- Upright between a foot plate and a shelf that carries a torch cleaner, on a robot's carriage.
- Datum: the post's axis on top of the foot plate. The shelf's underside is 398 mm above. Both plates are steel and lie square to the axis.
- The foot's nearest edge is 36 mm from the axis; the shelf's is 43 mm.
- Cleaner and holder weigh about 11.5 kg, centred some 200 mm above the shelf. The cleaner's own 7.5 kg hangs about 110 mm to one side.
- Worst case: the carriage meets its end buffer and slows with 34 m/s².
- The torch must find the cleaner in the same place every time.
- 150 a year.

The blow at the buffer pushes the cleaner with 11.5 x 34 = 390 N, about 600 mm above the foot. With the overhang that makes some 240 N m at the bottom.

A 63.5 mm square box section with a 6.35 mm wall and rounded corners bears this at 240,000 / 22,200 = 11 MPa and gives about 0.1 mm at its top. It springs back fully, so the torch finds the cleaner where it was.

The foot plate limits the width: 63.5 mm leaves 4 mm to its near edge, enough for a weld all round. A box also resists twisting by the one-sided cleaner, which an open section does poorly.

It is S235, sawn square to 398 mm. It has no holes.

The model, in CadQuery:

```python
"""Cleaner post."""

import cadquery as cq

TUBE_WALL = 6.35
POST = 63.5
POST_LENGTH = 398


def tube(w, h, wall, length):
    """Rolled box section."""
    bore = (
        cq.Workplane("XY")
        .rect(w - 2 * wall, h - 2 * wall)
        .extrude(length)
        .edges("|Z")
        .fillet(wall)
    )
    return (
        cq.Workplane("XY")
        .rect(w, h)
        .extrude(length)
        .edges("|Z")
        .fillet(2 * wall)
        .cut(bore)
    )


result = tube(POST, POST, TUBE_WALL, POST_LENGTH)
```
